- Closes the top of a round housing with a satellite receiver and compass inside, on a drone's mast.
- Datum: the housing's rim plane.
- Lower half: 70 mm outside at the rim, with an upstanding lip 67.9 mm outside, 65.9 mm inside and 1.2 mm high.
- Module: 46 mm across, centred, standing 4 mm above the rim plane.
- Satellite signals come in through the lid, and the compass lies right beneath it.
- Open to sun, rain and salt spray; dunked to 1 m. It is not opened in service.
- No more than 10 mm above the rim, for the drone's overall height.
- 2,500 a year.

Metal would shut out the satellites, so the lid is a plastic shell. ASA keeps its strength in sun, and a plain round cup with no undercut suits a simple two-part mould.

It is 7 mm high with a 2 mm roof. The inside is 5 mm above the rim, 1 mm clear of the module, so a knock on the lid doesn't land straight on the electronics.

A recess 68 mm across and 1.3 mm deep fits over the lower half's lip. The gap is 0.05 mm all round and 0.1 mm at the lip's top, so the outer rims meet first and the joint closes. It is bonded, as nobody needs to open it, and this saves screws and a gasket.

The side leans in by 0.2 mm to leave the mould. The outer edge is rounded to 4 mm and the inner to 2 mm, which keeps the wall even round the corner.

The part in build123d (millimetres):

```python
"""GPS lid."""

from build123d import *

PUCK_R = 35
LID_H = 7
PUCK_WALL = 2


def half_section(*points, rounds=()):
    """The section of a round piece through (radius, height) points; rounds: (point, radius)."""
    with BuildSketch(Plane.XZ) as section:
        with BuildLine():
            Polyline(*points, close=True)
        make_face()
        for point, radius in rounds:
            fillet(section.vertices().sort_by_distance((*point, 0))[0], radius)
    return section.sketch


lip = PUCK_R - PUCK_WALL / 2
high, inner = (PUCK_R - 0.2, LID_H), (PUCK_R - 0.2 - PUCK_WALL, LID_H - PUCK_WALL)
with BuildPart() as lid:
    revolve(half_section((lip, 0), (PUCK_R, 0), high, (0, LID_H), (0, LID_H - PUCK_WALL), inner, (PUCK_R - PUCK_WALL - 0.05, 1.3), (lip, 1.3),
                         rounds=[(high, 4), (inner, 4 - PUCK_WALL)]), Axis.Z)

result = lid.part
```
